- Closes the lower side opening of an outdoor, fan-cooled load bank and holds the louvre through which cooling air enters.
- Frame opening: 1213 wide, 753.4 high. Tapped M6 lips 25.4 wide lie inside it, 1.9 behind the frame's outer face. Their eight threads are 14 from the opening's edges, at each corner and halfway along each edge. The frame is welded, so threads wander a little.
- Louvre: seven slats 1070 long, centred in the width, with front edges flush with the panel. The lowest starts 77.8 above the opening's lower edge. Two upright cheeks at the slats' ends have 20 mm feet behind the panel, and reach from 65.8 to 481.8 above that edge.
- Suction of about 80 Pa (estimate).
- Must come off for service: fans 570 across leave through this opening.
- Rain, up to 45 °C. 200 a year.

The panel has to carry a louvre, fit its opening and come off with its screws. It is a flat DC01 sheet, laser cut and powder coated once the louvre is welded on. At 200 a year a blanking die wouldn't pay.

The 1.9 mm sheet fills the depth above the lips. At 1209 × 749.4 it leaves 2 mm all round. Eight 7 mm holes give the M6 screws 0.5 mm of play each way, for the welded frame's errors. Suction asks nothing of them: 80 Pa × 0.91 m² is 73 N at most, and it presses the panel onto the lips.

The window is 1071 × 396. It clears the slats by 0.5 mm at each end and starts 2 mm under the lowest one. The cheeks reach 10 mm past it above and below, and their feet are welded to the sheet beside it. A border of 69 mm stays at each side, enough for both the cheek's foot and the lip.

The model, in FreeCAD:

```python
"""Side louvre panel. The origin is the middle of the opening, with y up and the outside face on z = 0.
The heights of the frame and the louvre among the constants count from the floor."""

import FreeCAD as App
import Part
from FreeCAD import Vector

DEPTH = 1750
HEIGHT = 2000
SHEET = 1.9
COARSE = {5: 5.8, 6: 7, 8: 10}  # ISO 273 clearance holes, coarse series, where a panel meets a welded frame
SKID_H = 140
POST = 63.5
RAIL = 50.8
SILL_H = 76.2
HEAD_H = 95.25
SILL_TOP, HEAD_LOW = SKID_H + SILL_H, HEIGHT - HEAD_H
SIDE_RAIL_Z = 995
UPRIGHT_Y = 410
CHAMBER_Y = UPRIGHT_Y + POST
UPPER_SIDE = (DEPTH - POST - CHAMBER_Y, HEAD_LOW - SIDE_RAIL_Z - RAIL / 2, 3, 1)
LOWER_SIDE = (UPPER_SIDE[0], SIDE_RAIL_Z - RAIL / 2 - SILL_TOP, 3, 1)
LOWER_SIDE_Z = SILL_TOP + LOWER_SIDE[1] / 2
PANEL_GAP, SCREW_INSET = 2, 14
LOUVRE_L, LOUVRE_LOW, LOUVRE_HIGH = 1070, 292, 688
BLADES = 7
BLADE_PITCH = 52


def spread(count, pitch):
    """Even places about 0."""
    return [(k - (count - 1) / 2) * pitch for k in range(count)]


def drill(shape, points, d):
    """Holes along Z, through all."""
    return shape.cut([Part.makeCylinder(d / 2, 2 * HEIGHT, Vector(x, y, -HEIGHT)) for x, y in points])


def block(w, h, z0, z1, at=(0, 0), r=0):
    """A pad or pocket of w x h from z0 to z1."""
    box = Part.makeBox(w, h, z1 - z0, Vector(at[0] - w / 2, at[1] - h / 2, z0))
    if r:
        uprights = [e for e in box.Edges if e.BoundBox.ZLength > (z1 - z0) / 2]
        box = box.makeFillet(r, uprights)
    return box


def upright_screws(opening):
    _, h, count, _ = opening
    return spread(count, (h - 2 * SCREW_INSET) / (count - 1))


def level_screws(opening):
    w, _, _, count = opening
    return spread(count, (w - 2 * SCREW_INSET) / (count + 1))


def panel_screws(opening):
    u, v = opening[0] / 2 - SCREW_INSET, opening[1] / 2 - SCREW_INSET
    return [(side * u, at) for side in (-1, 1) for at in upright_screws(opening)] + [(at, side * v) for side in (-1, 1) for at in level_screws(opening)]


def panel(opening, t=SHEET):
    sheet = block(opening[0] - 2 * PANEL_GAP, opening[1] - 2 * PANEL_GAP, -t, 0, r=3)
    return drill(sheet, panel_screws(opening), COARSE[6])


def louvre_window(blades):
    """Its height, and its middle above the panel's."""
    high = LOUVRE_HIGH - LOUVRE_LOW + (blades - BLADES) * BLADE_PITCH
    return high, LOUVRE_LOW + high / 2 - LOWER_SIDE_Z


opening = LOWER_SIDE
length = LOUVRE_L
blades = BLADES

high, middle = louvre_window(blades)
part = panel(opening)
part = part.cut(block(length + 1, high, -SHEET, 0, (0, middle), 1))

result = part
Part.show(result)
```
